A drone's nose motor sits on a tube that comes out of the leading edge, and the step between tube and body needs smoothing. The tube is 50.8 mm across, runs fore and aft on the centre line and is centred 4 mm below the chord plane. The leading edge is at x 0, with x positive aft. At x 40 the body's surface stands about 44 mm above and 28 mm below the chord plane. A motor cowl, 54 mm across at its rear, ends at x -44. Cooling air leaves the tube through a 12 mm hole underneath, at x 24, which must stay open. The piece is glued to tube and body and carries only air loads. One per aircraft, 120 a year.

The shape runs from a circle into a double-curved body and carries almost no load. Powder printing in PA12 gives it without a tool, and paint matches it to the body.

It starts at x -43.5, half a millimetre behind the cowl, and is 54 mm across there, so the outline carries on. It then widens past the leading edge and narrows again as it sinks into the body. Most of the blending is at the sides and underneath, because the body rises quickly above the tube.

The bore is 51.3 mm. Powder printing holds this size only to about 0.3 mm, so a 51 mm bore, with 0.1 mm all round for glue, could come out at 50.7 mm, 0.1 mm too small for the tube. This one comes out between 51 and 51.6 mm and leaves 0.1 to 0.4 mm all round, which thickened epoxy fills. At the front edge the wall is 1.35 mm. Where the fairing runs out on the body it ends in a land 0.8 to 1.1 mm thick, square to the skin, because a feather edge would break.

A 12 mm hole continues the tube's air outlet through the underside.

CAD program (CadQuery, mm):

```python
"""Neck fairing."""

import math
import cadquery as cq

LOWER, UPPER = -1, 1
WING = [  # y, leading edge, trailing edge, height of the back, depth of the belly
    (0, 0, 622, 70, 44),
    (160, 10, 607, 66, 41),
    (325, 42, 562, 55, 33),
    (480, 84, 494, 40, 25),
    (600, 120, 455, 31, 20),
    (735, 165, 444, 24, 16),
    (870, 213, 462, 20.5, 13.5),
    (1020, 267, 497, 18, 12),
    (1270, 359, 558, 14.5, 9.5),
    (1400, 416, 589, 12, 8),
    (1530, 488, 620, 8.5, 5.5),
    (1600, 535, 635, 4, 3),
]
AEROFOIL = {UPPER: ((2.6, 2.95, 1.1), (2.6, 2.3, 0.3)), LOWER: ((2.75, 2.55, 3.0), (2.75, 3.5, 3.2))}
AEROFOIL_BLEND = (520, 870)
TAIL_EDGE = 0.5  # each skin's share of the blunt trailing edge
BOND = 0.1  # glue line
PRINT_TOLERANCE = 0.3  # a printed bore comes out up to this much under or over its diameter
FAIRING_LAND = 0.8  # least thickness of the fairing's rim on the skin
NECK_Z = -4
NECK_D = 50.8
AIR_OUTLET_X = 24
AIR_OUTLET_D = 12
FAIRING_ROWS = [(-43.5, 27, 27), (-25, 27, 27), (-10, 29.5, 27.3), (2, 37, 28.5), (14, 48, 30), (40, 50, 30.5), (66, 40, 27)]  # x, half width, half height


def station(y):
    """Leading edge, trailing edge, back and belly at y, on fair curves through the rows."""
    rows = [(-WING[1][0], *WING[1][1:]), *WING]
    k = min(sum(row[0] <= abs(y) for row in rows), len(rows) - 1)

    def slope(i, c):
        a, b = rows[i - 1], rows[i]
        before = (b[c] - a[c]) / (b[0] - a[0])
        if i + 1 == len(rows):
            return before
        n = rows[i + 1]
        after = (n[c] - b[c]) / (n[0] - b[0])
        return (before * (n[0] - b[0]) + after * (b[0] - a[0])) / (n[0] - a[0])

    h = rows[k][0] - rows[k - 1][0]
    t = (abs(y) - rows[k - 1][0]) / h
    return [(1 - t) ** 2 * ((1 + 2 * t) * rows[k - 1][c] + t * h * slope(k - 1, c)) + t * t * ((3 - 2 * t) * rows[k][c] + (t - 1) * h * slope(k, c)) for c in range(1, 5)]


def height(x, y, side, depth=0):
    """z of the back or belly, or of the surface that lies depth inside it."""
    nose, tail, back, belly = station(y)
    out = min(max((abs(y) - AEROFOIL_BLEND[0]) / (AEROFOIL_BLEND[1] - AEROFOIL_BLEND[0]), 0), 1)
    a, b, c = (inner + (outer - inner) * out * out * (3 - 2 * out) for inner, outer in zip(*AEROFOIL[side]))
    high = back if side == UPPER else belly

    def curve(s):
        return high * math.sqrt(s) * (1 - s) * (a * (1 - s) ** 2 + 2 * b * s * (1 - s) + c * s * s) + TAIL_EDGE * s

    s = max((x - nose - depth) / (tail - nose - depth), 0)
    rise = (curve(s + 1e-8) - curve(s)) / 1e-8 / (tail - nose)
    return side * (curve(s) - depth * (math.hypot(1, rise) - rise * (1 - s) + 0.3 * (1 - math.sqrt(s)) ** 30))


def steps(a, b, count):
    return [a + (b - a) * k / count for k in range(count + 1)]


def closed(points, *corners):
    """A spline through the points, closed by straight lines over the corners."""
    points = [cq.Vector(p) for p in points]
    back = [points[-1], *map(cq.Vector, corners), points[0]]
    spline = cq.Edge.makeSpline(points, parameters=[float(k) for k in range(len(points))])
    return cq.Wire.assembleEdges([spline, *(cq.Edge.makeLine(a, b) for a, b in zip(back, back[1:]))])


def flare(rows, y, z):
    return cq.Solid.makeLoft([cq.Wire.makeEllipse(wide + 0.01, high, cq.Vector(x, y, z), cq.Vector(1, 0, 0), cq.Vector(0, 1, 0)) for x, wide, high in rows])


def leading_edge(y, width, more):
    """The front of the wing about y, grown by more."""
    sections = []
    for v in steps(y - width / 2, y + width / 2, 4):
        nose = station(v)[0]
        points = [(nose + 110 * t * t - more, v, height(nose + 110 * t * t, v, UPPER if t > 0 else LOWER) + more * math.tanh(20 * t)) for t in steps(-1, 1, 32)]
        sections.append(closed(points))
    return cq.Solid.makeLoft(sections)


def seated_flare(rows, y, z, width):
    """A flare that is glued on the leading edge. Its rim is a land, square to the skin, and nowhere a feather edge."""
    blend = cq.Workplane(obj=flare(rows, y, z)).cut(leading_edge(y, width, BOND + FAIRING_LAND))
    nose = cq.Vertex.makeVertex(station(y)[0], y, 0)
    seat = min(blend.faces().vals(), key=lambda face: face.distance(nose))
    return blend.union(seat.thicken(2 * FAIRING_LAND)).cut(leading_edge(y, width, BOND))


neck = (
    cq.Workplane("YZ", origin=(0, 0, NECK_Z))
    .circle((NECK_D + PRINT_TOLERANCE) / 2 + BOND)  # the tightest print still has its glue line
    .extrude(90, both=True)
)
air_outlet = (
    cq.Workplane("XY", origin=(AIR_OUTLET_X, 0, NECK_Z - NECK_D / 2))
    .circle(AIR_OUTLET_D / 2)
    .extrude(10, both=True)
)

result = seated_flare(FAIRING_ROWS, 0, NECK_Z, 140).cut(neck).cut(air_outlet)
```
